At the rear of a small lead screw, something has to keep the ball bearing's inner ring tight against the screw's shoulder. Take the bearing's rear face as zero. From there the screw's end, 0.71 mm in diameter with a knurl that stands 0.04 mm proud, runs on for 3.4 mm. The bearing's bore is 1.0 mm, its inner ring is 1.7 mm outside, and the fixed outer ring starts at 1.74 mm. A fixed wall with a 1.9 mm hole surrounds the screw up to 0.65 mm; beyond that the space is open.

The part turns with the screw at up to 26,700 rpm and holds 6 N of pull when the drive stalls. We also want to turn the screw by hand from this end, with the power off. 50,000 a year.

Only the inner ring may be touched, and the gap to the outer one is just 0.02 mm. So the front is a neck of 1.35 mm, well inside the ring's 1.7 mm, with 0.27 mm of air in the wall's hole. It bears on the ring between 1.0 and 1.35 mm: 6 N on 0.65 mm² is under 10 MPa.

The bore is 0.70 mm, a press on the 0.71 mm end along the full 3.4 mm. That leaves 0.32 mm of wall in the neck. The screw's knurl does the holding: its ridges, 0.79 mm across, bite into the brass even where the drill leaves the bore 0.02 mm large.

After 2 mm, clear of the fixed wall, it widens through a 45° shoulder to a 1.7 mm head with 14 straight grooves, which fingertips or tweezers can turn.

Apart from the grooves, every surface is round about one axis, so it is turned, knurled, drilled and parted from free-cutting brass bar in one set-up, which keeps neck and bore concentric at this speed.

The model, in CadQuery:

```python
"""Collar."""

import cadquery as cq

END_CHAMFER = 0.1
TIP_D = 0.7
COLLAR_D, COLLAR_HEAD_L, COLLAR_L = 1.7, 1.4, 3.4
COLLAR_NECK_D = 1.35
KNURL_RIDGES, KNURL_DEPTH = 14, 0.07

neck_r, neck_l, head_r = COLLAR_NECK_D / 2, COLLAR_L - COLLAR_HEAD_L, COLLAR_D / 2
collar = (
    cq.Workplane("XZ")
    .polyline([
        (0, 0),
        (neck_r, 0),
        (neck_r, neck_l),
        (head_r, neck_l + head_r - neck_r),
        (head_r, COLLAR_L),
        (0, COLLAR_L),
    ])
    .close()
    .revolve(360, (0, 0, 0), (0, 1, 0))
    .faces(">Z")
    .edges()
    .chamfer(END_CHAMFER)
)

# straight knurl
knurl = (
    cq.Workplane("XY")
    .workplane(offset=neck_l)
    .polarArray(COLLAR_D / 2, 0, 360, KNURL_RIDGES)
    .polygon(4, 2 * KNURL_DEPTH)
    .extrude(COLLAR_HEAD_L)
)

result = collar.cut(knurl).faces(">Z").workplane(origin=(0, 0, 0)).hole(TIP_D)
```
